On the front of a benchtop plasma cleaner, a face plate covers the folded steel wall and frames the keypad film, 90.4 x 225.4 and 0.95 high over its keys, which lies on that wall centred at x 134 (x from the case's middle, h from mid-height). An acetal collar of 190 passes through at (-79, 0); M4 screws from behind clamp the hinge brackets on at x -177.5/-154.5, h -84/84.3, and the catch post at (4, -83), an M8 sensor stands at (-1, 80), and an earthing leaf takes M4 screws at x -189, h -57/-33. A hand's 40 N on the open door, 185.5 from its hinge, presses the lower bracket on with 40 x 185.5 / 168.3 = 44 N; the cover leaves 397.6 x 275.3, rooms are at 5 to 35 °C, and 300 are made a year.

The plate is flat DC01 steel, laser-cut and powder-coated. With no folds, it gives the brackets a level seat on the wall behind.

At 2 thick it stands about 1 above the keys, so the film lies recessed and its edge cannot be caught. The keypad's opening is 91 x 226, which leaves 0.3 all round the film.

The collar's hole is 191. Acetal of 190 grows by 190 x 110e-6 x 30 = 0.6 between 5 and 35 °C, and the paint takes another 0.16 of the diameter, so 1 mm of play is enough.

Eight M4 screws hold the plate to the wall. Six stand along the top and bottom at x 0 and ±137. Two stand at x 188.5, in the 18.8 strip beside the keypad. The left edge needs none, because the hinge brackets clamp it. The eight screws must also earth the plate to the wall, and a full coat of powder would keep their heads off the steel. So a spot of 9 round each of their holes on the front is masked and stays bare; the coater's drawing names these spots, since the model shows no coat. A 7.6 head can sit 0.25 off centre in its 4.5 hole and so needs 7.6 + 2 x 0.25 = 8.1 to lie wholly on steel. Clear lacquer round the fitted heads keeps rust off the ring left bare. The wall's designer is asked to have ten of its M4 nuts plugged while it is coated, the eight for these screws and the two for the earthing leaf's, since the earth of plate and door runs on through their threads. The outline of 396.6 x 275 clears the cover by 0.5 a side and 0.3 above.

The part in FreeCAD (millimetres):

```python
"""Front panel."""

import FreeCAD as App
import Part
from FreeCAD import Vector

WIDTH = 400
COVER_T = 1.2
PLATE = 2
COVER_PLAY = 0.5
WALL_W, WALL_H = WIDTH - 2 * (COVER_T + COVER_PLAY), 275
CLEAR = {2.5: 2.9, 3: 3.4, 4: 4.5}  # ISO 273 clearance holes
BUSH_PLAY = 0.3
PANEL_SCREWS = [(x, h) for h in (-128, 128) for x in (-137, 0, 137)] + [(188.5, h) for h in (-85, 85)]  # the hinge brackets clamp the left edge
CHAMBER_X = -79
COLLAR_OD = 190
COLLAR_HOLE = COLLAR_OD + 1  # room for the paint, and for the acetal to grow when warm
DOOR_LEFT = -104
DOOR_H = 190
HEEL = 11.5
PIN_X = DOOR_LEFT + HEEL
BRACKET_H = 22
BRACKET_SCREW_XS = (-6, 17)
HINGE_PLAY = 0.3
BRACKET_HS = [(BRACKET_H - DOOR_H) / 2, (DOOR_H - BRACKET_H) / 2 + HINGE_PLAY]
CATCH = (83, -83)
SENSOR = (78, 80)
CONTACT_H = -45
CONTACT_HOLES = [(-6, -12), (-6, 12)]
KEYPAD_X, KEYPAD_W, KEYPAD_H, KEYPAD_R = 134, 91, 226, 6
SENSOR_THREAD = 8


def rounded_plate(x, w, h, r):
    """A plate with rounded corners, centred on (x, 0)."""
    box = Part.makeBox(w, h, PLATE, Vector(x - w / 2, -h / 2, 0))
    return box.makeFillet(r, [e for e in box.Edges if e.BoundBox.ZLength > PLATE / 2])


def pierce(sheet, places, d):
    """Holes through the sheet that lies at each place."""
    return sheet.cut([Part.makeCylinder(d / 2, 3 * PLATE, Vector(x, y, -PLATE)) for x, y in places])


HINGE_X = CHAMBER_X + PIN_X
BRACKET_SCREWS = [(HINGE_X + x, h) for h in BRACKET_HS for x in BRACKET_SCREW_XS]
CATCH_AT, SENSOR_AT, CONTACT_AT = ((CHAMBER_X + x, h) for x, h in (CATCH, SENSOR, (DOOR_LEFT, CONTACT_H)))
CONTACT_SCREWS = [(CONTACT_AT[0] + x, CONTACT_H + h) for x, h in CONTACT_HOLES]

panel = rounded_plate(0, WALL_W, WALL_H, 1.5)
panel = panel.cut(rounded_plate(KEYPAD_X, KEYPAD_W, KEYPAD_H, KEYPAD_R))
panel = pierce(panel, [(CHAMBER_X, 0)], COLLAR_HOLE)
# Powder-coated, but for a bare spot of 9 on the front round each of the PANEL_SCREWS, whose heads earth the plate
panel = pierce(panel, PANEL_SCREWS + CONTACT_SCREWS + BRACKET_SCREWS + [CATCH_AT], CLEAR[4])
panel = pierce(panel, [SENSOR_AT], SENSOR_THREAD + BUSH_PLAY)

result = panel
Part.show(result)
```
